A solar toy robot rolls on two of these wheels, one at each ankle, turning at up to 46 rpm on smooth floors and warm paving. Measured outward from the robot's middle plane, the foot's split axle is 4.0 mm across, the leg ends at 20.45 mm, and the axle's barbs, 4.75 mm across, start at 27.9 mm. The wheel is driven by the tread of another above it, which has 36 teeth of module 0.75 at 14.5 degrees, is 28.8 mm across and ends at 23.5 mm, with its axis 27.1 to 27.3 mm away; both must turn at the same speed. A child snaps the wheel on. It bears 0.3 N in use and 10 N when the robot's head is pressed, and the yearly need is 200,000.

This wheel is gear and tyre at once. To match its driver it has 36 teeth of module 0.75 and measures 28.8 mm. ABS is hard enough for the teeth, and an injection mould forms tread, web and hub together.

The tread is 8.2 mm wide, from 20.6 to 28.8 mm, and 2.9 mm of it meets the driver. A rib 0.8 mm wide runs round the middle at full diameter, so the wheel rolls without bumping from tooth to tooth. The tool parts at this rib, which lets the two rows stand staggered.

The bore is 4.2 mm, for 0.2 mm of play on the axle. Its hub is 7.25 mm long, so the wheel can tilt only about 1.6 degrees. The hub ends 0.05 mm short of the barbs, which catch it by 0.27 mm a side.

The web lies 1.5 mm inside the outer rim, and two short ribs stand behind it.

The model, in build123d:

```python
"""Lower wheel."""

import math
from build123d import *

WALL = 1.15
DRAFT = 1.0
SLIGHT = 0.7  # draft of the hub's outside
PLAY = 0.2
FLOAT = 0.15
LEAD = 0.3  # lead-in chamfers
SNAP_D = 4.0
MODULE = 0.4
PRESSURE = 20
BACKLASH = 0.055


def polar(radius, angle, about=(0, 0)):
    return about[0] + radius * math.cos(math.radians(angle)), about[1] + radius * math.sin(math.radians(angle))


def bearing(a, b):
    """Direction from a to b, in degrees."""
    return math.degrees(math.atan2(b[1] - a[1], b[0] - a[0]))


MAIN = (0, 0)
TREAD_TEETH, TREAD_MODULE, TREAD_PRESSURE, TREAD_W, TREAD_RIB = 36, 0.75, 14.5, 8.2, 0.8
TREAD_DEPTH = (1.2, 1.9)  # addendum and dedendum in modules: long teeth stay in mesh as the leg swings, and deep roots clear them under the robot's weight
TYRE_R = TREAD_MODULE * (TREAD_TEETH / 2 + TREAD_DEPTH[0])
RIM_R = 11.1
UPPER_X, LOWER_X = 19.4, 24.7  # mid planes
DISH = 1.5
UPPER_WEB_X, LOWER_WEB_X = (x + TREAD_W / 2 - DISH for x in (UPPER_X, LOWER_X))
EYE_X = LOWER_X - TREAD_W / 2 - FLOAT
BARB_X = 27.9


def at_x(x):
    """Sketch plane across the robot; points are (y, z)."""
    return Plane.YZ.offset(x)


def corners(points):
    """Each corner with its radius, the directions into and out of it, and which way round the outline runs."""
    spots = [Vector(*p[:2]) for p in points]
    sense = math.copysign(1, sum(a.cross(b).Z for a, b in zip(spots, spots[1:] + spots[:1])))
    for k, p in enumerate(points):
        into, out = (spots[k] - spots[k - 1]).normalized(), (spots[(k + 1) % len(spots)] - spots[k]).normalized()
        yield spots[k], p[2] if len(p) > 2 else 0, into, out, sense


def sketch(points, plane):
    """A face from corners (a, b) or rounded corners (a, b, radius)."""
    runs = []
    for spot, radius, into, out, _ in corners(points):
        half = math.acos(max(-1, min(1, into.dot(out)))) / 2
        reach = radius * math.tan(half)
        middle = spot + (out - into).normalized() * radius * (1 / math.cos(half) - 1) if radius else None
        runs.append((spot - into * reach, middle, spot + out * reach))
    edges = []
    for (start, middle, end), following in zip(runs, runs[1:] + runs[:1]):
        if middle is not None:
            edges.append(Edge.make_three_point_arc(start, middle, end))
        edges.append(Edge.make_line(end, following[0]))
    return onto(plane, edges)


def onto(plane, edges):
    """The face that these edges bound, laid on the plane and facing as it does."""
    face = Face(Wire(edges))
    return plane * (face if face.normal_at().Z > 0 else -face)


def disc(centre, d, plane):
    return onto(plane, [Edge.make_circle(d / 2, Plane((*centre, 0)))])


def coned(centre, d, plane, amount, draft=SLIGHT):
    """The two sections of a drafted peg or bore."""
    return [disc(centre, d, plane), disc(centre, d - 2 * abs(amount) * math.tan(math.radians(draft)), plane.offset(amount))]


def oblong(centre, a, b, radius=0, angle=0):
    spots = [(-a / 2, -b / 2), (a / 2, -b / 2), (a / 2, b / 2), (-a / 2, b / 2)]
    return [(*polar(math.hypot(*p), bearing((0, 0), p) + angle, centre), radius) for p in spots]


def toothed(plane, teeth, module=MODULE, shift=0.0, addendum=1.0, dedendum=1.35, pressure=PRESSURE, backlash=BACKLASH, turn=0.0, less=0.0):
    """An involute gear's section with a tooth at the angle turn; less shrinks it all round, for draft."""
    angle, pitch = math.radians(pressure), module * teeth / 2
    base, tip, root = pitch * math.cos(angle), pitch + module * (addendum + shift), pitch - module * (dedendum - shift)
    thick = module * (math.pi / 2 + 2 * shift * math.tan(angle)) - backlash - 2 * less

    def flank(radius, centre, side):
        lean = math.acos(min(1, base / radius))
        half = thick / (2 * pitch) + math.tan(angle) - angle - math.tan(lean) + lean
        return polar(radius - less, centre + side * math.degrees(half))

    start, edges, step = max(base, root), [], 360 / teeth
    for k in range(teeth):
        centre = turn + k * step
        for side in (-1, 1):
            edges.append(Edge.make_three_point_arc(*(flank(r, centre, side) for r in (start, (start + tip) / 2, tip)[::-side])))
            if start > root:
                edges.append(Edge.make_line(flank(root, centre, side), flank(start, centre, side)))
        edges.append(Edge.make_line(flank(tip, centre, -1), flank(tip, centre, 1)))
        edges.append(Edge.make_line(flank(root, centre, 1), flank(root, centre + step, -1)))
    return onto(plane, edges)


def lead_in(centre, d, plane, way):
    """The chamfer at the mouth of a bore that runs from the plane along way (1 or -1)."""
    return [disc(centre, d + 2 * LEAD, plane), disc(centre, d - 0.2, plane.offset(way * (LEAD + 0.1)))]


def tread(middle, driving):
    """A wheel's rim: two staggered rows of teeth with a rib between. The row on the side driving (1 or -1) meshes with the other wheel."""
    reach = (TREAD_W - TREAD_RIB) / 2
    with BuildPart() as rim:
        extrude(disc(MAIN, 2 * TYRE_R, at_x(middle)), TREAD_RIB / 2, both=True)
        for way in (1, -1):
            x = middle + way * TREAD_RIB / 2
            turn = 0 if way == driving else 180 / TREAD_TEETH
            loft([toothed(at_x(x + way * along), TREAD_TEETH, TREAD_MODULE, 0, *TREAD_DEPTH, TREAD_PRESSURE, backlash=0.08, turn=turn, less=less) for along, less in ((0, 0.02), (reach, 0.055))])
        outer = middle + TREAD_W / 2
        loft(coned(MAIN, 2 * RIM_R, at_x(outer), -DISH, 8), mode=Mode.SUBTRACT)
        loft(coned(MAIN, 2 * RIM_R, at_x(outer - TREAD_W), TREAD_W - DISH - WALL, DRAFT), mode=Mode.SUBTRACT)
    return rim.part


inner, web, outer = EYE_X + FLOAT, LOWER_WEB_X, BARB_X - 0.05
with BuildPart() as wheel:
    add(tread(LOWER_X, -1))
    loft(coned(MAIN, 7.5, at_x(web - WALL), inner - web + WALL))
    extrude(disc(MAIN, 7.5, at_x(web)), outer - web)
    for way in (1, -1):
        extrude(sketch(oblong((6.6 * way, 0), 1.2, 7), at_x(web - WALL)), -2.5)
    extrude(disc(MAIN, SNAP_D + PLAY, at_x(inner)), outer - inner, mode=Mode.SUBTRACT)
    loft(lead_in(MAIN, SNAP_D + PLAY, at_x(inner), 1), mode=Mode.SUBTRACT)

result = wheel.part
```
